A thin plastic equipment box stands on a buoy's metal shelf. It needs an inner floor that carries the contents, so that nothing hangs on the plastic.

Centre of the box is the datum, x along its length.
- The box's flat bottom is 407 × 232 mm inside, with corners of 13.6 mm radius, and rounded edges beyond.
- A soft sealing bed, 1 mm thick, lies between bottom and floor.
- M8 bolts rise from the shelf at x = ±180, y = ±100. They end in blind bosses that stand on the floor.
- A 12 mm threaded air fitting passes up at x = 130, y = 94.
- Contents: a 6.6 kg battery round x = −70, a barometer and terminals. Their mounts are to be joined to the floor without piercing it.
- In a knockdown the battery hangs from the floor; with the sea's motion, 130 N.
- Damp salt air; 12 a year.

Mounts that must not pierce the floor have to be welded on, which points to metal. Aluminium 5052-H32 welds well and stands salt air. The plate is laser-cut from 3 mm sheet, and both faces' edges are broken, because hands work round them.

At 402 × 228 mm, with 12 mm corners, it fills the flat bottom and stays clear of the rounded edges, so it lies evenly on its bed.

It has only five holes. Four of 9 mm pass the bolts into their blind bosses, and one of 13.5 mm passes the air fitting. Every other mount leaves the sheet whole, so there are few places to seal.

Hanging in a knockdown is the worst load. Taken as 130 N at the middle of the 360 mm between bolts, it bends the plate with 11.7 N m: 11,700 / 342 = 34 MPa. Even sheet that welding has fully softened holds about 65.

The model, in CadQuery:

```python
"""Box floor."""

import cadquery as cq

CLEAR = {3: 3.4, 4: 4.5, 5: 5.5, 6: 6.6, 8: 9, 12: 13.5}  # ISO 273 clearance holes
FLOOR_L, FLOOR_W, FLOOR_CORNER, BOX_FLOOR_T = 402, 228, 12, 3  # a plate that is bedded in the tub carries all that is inside
BOX_BOLTS = [(x * 180, y * 100) for x in (-1, 1) for y in (-1, 1)]
BAROMETER_X = 130
STATIC_Y = 94

result = (
    cq.Workplane("XY")
    .box(FLOOR_L, FLOOR_W, BOX_FLOOR_T, centered=(True, True, False))
    .edges("|Z")
    .fillet(FLOOR_CORNER)
    .faces(">Z")
    .workplane(origin=(0, 0, BOX_FLOOR_T))
    .pushPoints(BOX_BOLTS)
    .hole(CLEAR[8])
    .faces(">Z")
    .workplane(origin=(0, 0, BOX_FLOOR_T))
    .pushPoints([(BAROMETER_X, STATIC_Y)])
    .hole(CLEAR[12])
)
```
